On the left of a small gearbox this piece brings the drive out of the case: it takes up to 29 N mm from a 2 mm steel pin and passes it to a 2 mm push-in axle or to a hobby wheel. Counted outward from the case's middle, a loose gear ends at 0.9 mm, a crown gear's rim passes 2.95 mm from the axis between 3.25 and 4.45 mm, the case wall has a 5.6 mm bearing hole from 8.2 to 9.7 mm, and wheels expect a 5.4 mm shaft with flats 3.7 mm apart, ending at 18.5 mm. The pin ends at 11.5 mm and the axle starts at 12.8 mm, each with two flats 1.4 mm apart over 4.3 mm; a disc on the axle adds 5 N sideways at 33.7 mm, and the toy sells 200,000 a year.

Acetal is chosen because the piece is its own bearing, turning at walking speed in a plain plastic hole.

From the collar inward a sleeve about 4.4 mm across runs to 0.15 mm short of the loose gear and so keeps that gear in place. The sleeve passes the crown gear's rim with 0.75 mm to spare. The collar, 7.6 mm across and 1.1 mm thick, stops the shaft from sliding out through the case.

The pin's seat is 10.45 mm deep. Its last 6.45 mm grips fully, 0.04 mm tight. The first 4 mm widens with draft, which eases both the pressing and the release of the mould's core. The axle's seat has play and four crush lands, so it goes together by hand. A solid 1.3 mm between the two stops both.

The mould parts at the collar, where the gate also sits. One core pin from each half forms the bores.

The model, in CadQuery:

```python
"""Shaft end."""

from math import radians, sqrt, tan
import cadquery as cq

DRAFT = 0.6
LEAD_IN = 0.3
CASE_HALF = 9.4
CASE_WALL = 1.2
CASE_INSIDE = CASE_HALF - CASE_WALL
FIRST_Y = -0.9
HUB_D = 4.2
END_PLAY = 0.15
GEAR_END = CASE_INSIDE - END_PLAY
PIN_D = 2
OUTPUT_PIN_L = 23
PIN_GRIP = 0.04
KEY_FLATS, KEY_L, KEY_RAMP = 1.4, 4.3, 0.4  # two flats on each end of the output pin and the axles carry the torque and keep the discs in phase
PUSH_PLAY, LAND_W, LAND_RAMP = 0.05, 0.4, 0.5  # an axle's seats have play, and grip it with four narrow lands
LAND_GRIP = 0.08
SHAFT_LAND_L = 1.5
SHAFT_D = 5.4
SHAFT_FLATS = 3.7
SHAFT_END = 18.5
FLAT_FROM = 10.4
COLLAR_D, COLLAR_T = 7.6, 1.1
DISC_Y = 31.7
AXLE_STOP = 5.1
AXLE_L = 24
AXLE_FROM = DISC_Y + AXLE_STOP - AXLE_L


def turned(points):
    """A solid of revolution about z, from its (radius, z) profile."""
    return cq.Workplane("XZ").polyline(points).close().revolve(360, (0, 0, 0), (0, 1, 0))


def both_sides(points, half_width):
    """A (y, z) profile extruded both ways along x, and its mirror image across y = 0."""
    return cq.Workplane("YZ").polyline(points).close().extrude(half_width, both=True).mirror("XZ", union=True)


def bore(d, mouth, depth, draft=0):
    """A hole along z that runs depth from its mouth, with a lead-in; draft narrows it from there."""
    way, end = (1 if depth > 0 else -1), d / 2 - abs(depth) * tan(radians(draft))
    return turned([(0, mouth), (d / 2 + 0.2, mouth), (d / 2, mouth + way * LEAD_IN), (end, mouth + depth), (0, mouth + depth)])


def flat_sided(z, r, half):
    x = sqrt(r**2 - half**2)
    return (
        cq.Workplane("XY", origin=(0, 0, z))
        .moveTo(-x, -half)
        .lineTo(x, -half)
        .threePointArc((r, 0), (x, half))
        .lineTo(-x, half)
        .threePointArc((-r, 0), (-x, -half))
        .close()
    )


def keyed_seat(mouth, floor, play, land_l=0):
    """A seat along z for a pin's end, whose flats look along y; a ramp leads them in. With land_l, four lands of that length near the floor grip the pin."""
    depth, half = abs(mouth - floor), (KEY_FLATS + play) / 2
    flats = [(half, 0), (PIN_D, 0), (PIN_D, KEY_L), (half + KEY_RAMP, KEY_L), (half, KEY_L - KEY_RAMP)]
    seat = bore(PIN_D + play, depth, -depth).cut(both_sides(flats, PIN_D))
    if land_l:
        land = lambda r: [(r - LAND_GRIP / 2, 0), (PIN_D, 0), (PIN_D, land_l + LAND_RAMP), (r + play, land_l + LAND_RAMP), (r - LAND_GRIP / 2, land_l)]
        strip = cq.Workplane("XY").box(3 * PIN_D, LAND_W, KEY_L, centered=(True, True, False))
        seat = seat.cut(turned(land(PIN_D / 2)).intersect(strip))
        seat = seat.cut(both_sides(land(KEY_FLATS / 2), LAND_W / 2))
    if mouth < floor:
        seat = seat.rotate((0, 0, 0), (0, 1, 0), 180)
    return seat.translate((0, 0, floor))


def shaft_end(inner):
    """An output shaft end with its collar, from inner outward; z is the distance from the case's seam."""
    collar_from, hub_r = GEAR_END - COLLAR_T, HUB_D / 2 + 0.1
    body = turned([
        (0, inner),
        (hub_r - (collar_from - inner) * tan(radians(DRAFT)), inner),
        (hub_r, collar_from),
        (COLLAR_D / 2, collar_from),
        (COLLAR_D / 2, GEAR_END),
        (SHAFT_D / 2, GEAR_END),
        (SHAFT_D / 2, FLAT_FROM),
        (0, FLAT_FROM),
    ])
    flats = (
        flat_sided(FLAT_FROM, SHAFT_D / 2, SHAFT_FLATS / 2)
        .extrude(SHAFT_END - FLAT_FROM, taper=DRAFT)
        .faces(">Z")
        .edges()
        .chamfer(0.2)
    )
    return body.union(flats)


def shaft_bores(inner):
    """Blind keyed seats: the output pin is pressed to the bottom of one, and an axle pushed to the bottom of the other."""
    seat, guide = keyed_seat(inner, OUTPUT_PIN_L / 2, -PIN_GRIP), OUTPUT_PIN_L / 2 - inner - 1.5 * KEY_L
    if guide > 0:  # a deep seat grips at its bottom and has draft toward its mouth
        seat = seat.union(bore(PIN_D - PIN_GRIP + 2 * guide * tan(radians(DRAFT)), inner, guide, DRAFT))
    return [seat, keyed_seat(SHAFT_END, AXLE_FROM, PUSH_PLAY, SHAFT_LAND_L)]


inner = END_PLAY - FIRST_Y
result = shaft_end(inner)
for seat in shaft_bores(inner):
    result = result.cut(seat)
```
